Pump air enters a vent valve through this part, which must unscrew with one spanner to free the poppet behind it. Its datum is the valve housing's end face. Inward, the housing has a 15 mm smooth bore to 2.2 mm, for a 1.5 mm O-ring, then a 9/16-24 thread to 9.8 mm; the poppet's back, with a 5.4 mm spigot 1.5 mm long, stands at 10.5 mm, and at 9.0 mm when open. A return spring, 8 mm outside and 5.8 mm inside, rests on the poppet and needs its other end held 5.5 mm outward of the datum, with up to 39 N. Outside, a 3/8 inch tube is fixed by a 9/16-24 compression nut and ferrule, and may pull sideways with 200 N. It passes 15 cfm, holds 250 psi at 150 °C, and 30,000 are made a year.

One turning from 3/4 inch C360 hexagon gives both threads and the spanner flats. The inner thread reaches 8 mm in, which stops 1 mm short of the open poppet's back so that air can spread out there.

An 8.5 mm pocket takes the spring and ends 5.5 mm outside the datum, on the shoulder of a 6 mm bore. That bore still passes 28 mm². The pocket's mouth flares to 11 mm, to let air out between the coils.

The relief behind the inner thread doubles as the O-ring's groove: 12.6 mm across, it squeezes the ring by 20 % and leaves 2 mm of wall. The tube's 200 N acts 18 mm from its far end and bends it to about 23 MPa.

Outside, a 9.65 mm socket, 8 mm deep, takes the 9.53 mm tube. Its mouth opens as a cone to 11.3 mm for the ferrule.

The model, in FreeCAD:

```python
"""Inlet fitting. z = 0 is the face that bears on the vent housing."""

import FreeCAD as App
import Part
from FreeCAD import Vector
from math import cos, radians, sin, tan

TUBE_THREAD = 14.29
EDGE = 0.3
START = 0.7
HEX_CORNERS, HEX_CHAMFER = 1.13, 20  # across the skimmed corners, as a multiple of the flats; angle
HOUSING_END = 38.5
VENT_SEAT_AT = 24.5
GLAND_L = 2.2
POPPET_HEAD = 3.2
SEAL_PROUD = 0.3
RETURN_SPRING = {"wire": 1.1, "outer": 8, "active_coils": 7, "free_length": 21.5, "fitted_length": 16}  # 31 N shut, 39 N open
FITTING_HEX, FITTING_HEAD, FITTING_NOSE, TUBE_NECK, TUBE_NECK_L = 19.05, 6.4, 9.5, 12.6, 1.6
FITTING_TAIL = 8
FITTING_POCKET = 8.5
FITTING_BORE = 6
FLARE_D, FLARE_L = 11, 5  # lets the air out through the spring's coils
SOCKET_D, SOCKET_DEPTH, FERRULE_D, FERRULE_L = 9.65, 8, 11.3, 1.8  # takes a 3/8 in tube and its ferrule
POPPET_AT = VENT_SEAT_AT + SEAL_PROUD
RETURN_AT = POPPET_AT + POPPET_HEAD
POCKET_Z, FITTING_TIP = RETURN_AT + RETURN_SPRING["fitted_length"] - HOUSING_END, FITTING_HEAD + FITTING_NOSE


def section(*points):
    """Half the section of a round feature: (diameter, place along the axis), closed on the axis."""
    ends = [(0, points[-1][1]), (0, points[0][1])]
    outline = [Vector(d / 2, 0, z) for d, z in list(points) + ends]
    return Part.Face(Part.makePolygon(outline + outline[:1]))


def turned(*points):
    return section(*points).revolve(Vector(0, 0, 0), Vector(0, 0, 1), 360)


def hex_outline(flats, z0, z1, skimmed=HEX_CORNERS):
    """A hexagon's turned outline: corners skimmed, and chamfered on both faces."""
    corners = flats * skimmed
    drop = (corners - flats + EDGE) / 2 * tan(radians(HEX_CHAMFER))
    return [(flats - EDGE, z0), (corners, z0 + drop), (corners, z1 - drop), (flats - EDGE, z1)]


def hexagon(flats, z0, z1, skimmed=HEX_CORNERS):
    r = flats / 2 / cos(radians(30))
    points = [Vector(r * cos(radians(a)), r * sin(radians(a)), z0) for a in range(0, 360, 60)]
    prism = Part.Face(Part.makePolygon(points + points[:1])).extrude(Vector(0, 0, z1 - z0))
    return prism.common(turned(*hex_outline(flats, z0, z1, skimmed)))


def shank(d, tip, neck, neck_from, neck_to):
    """A thread from its chamfered tip to the end of its relief."""
    way = 1 if neck_to > tip else -1
    return [(d - 2 * START, tip), (d, tip + way * START), (d, neck_from), (neck, neck_from), (neck, neck_to)]


socket = FITTING_TIP - SOCKET_DEPTH
bore = turned(
    (FLARE_D, -FITTING_TAIL),
    (FITTING_POCKET, FLARE_L - FITTING_TAIL),
    (FITTING_POCKET, POCKET_Z),
    (FITTING_BORE, POCKET_Z),
    (FITTING_BORE, socket),
    (SOCKET_D, socket),
    (SOCKET_D, FITTING_TIP - FERRULE_L),
    (FERRULE_D, FITTING_TIP),
)

fitting = (
    hexagon(FITTING_HEX, 0, FITTING_HEAD)
    .fuse(turned(*shank(TUBE_THREAD, -FITTING_TAIL, TUBE_NECK, -GLAND_L, 0)))
    .fuse(turned(*shank(TUBE_THREAD, FITTING_TIP, TUBE_NECK, FITTING_HEAD + TUBE_NECK_L, FITTING_HEAD)))
    .cut(bore)
    .removeSplitter()
)

result = fitting
Part.show(result)
```
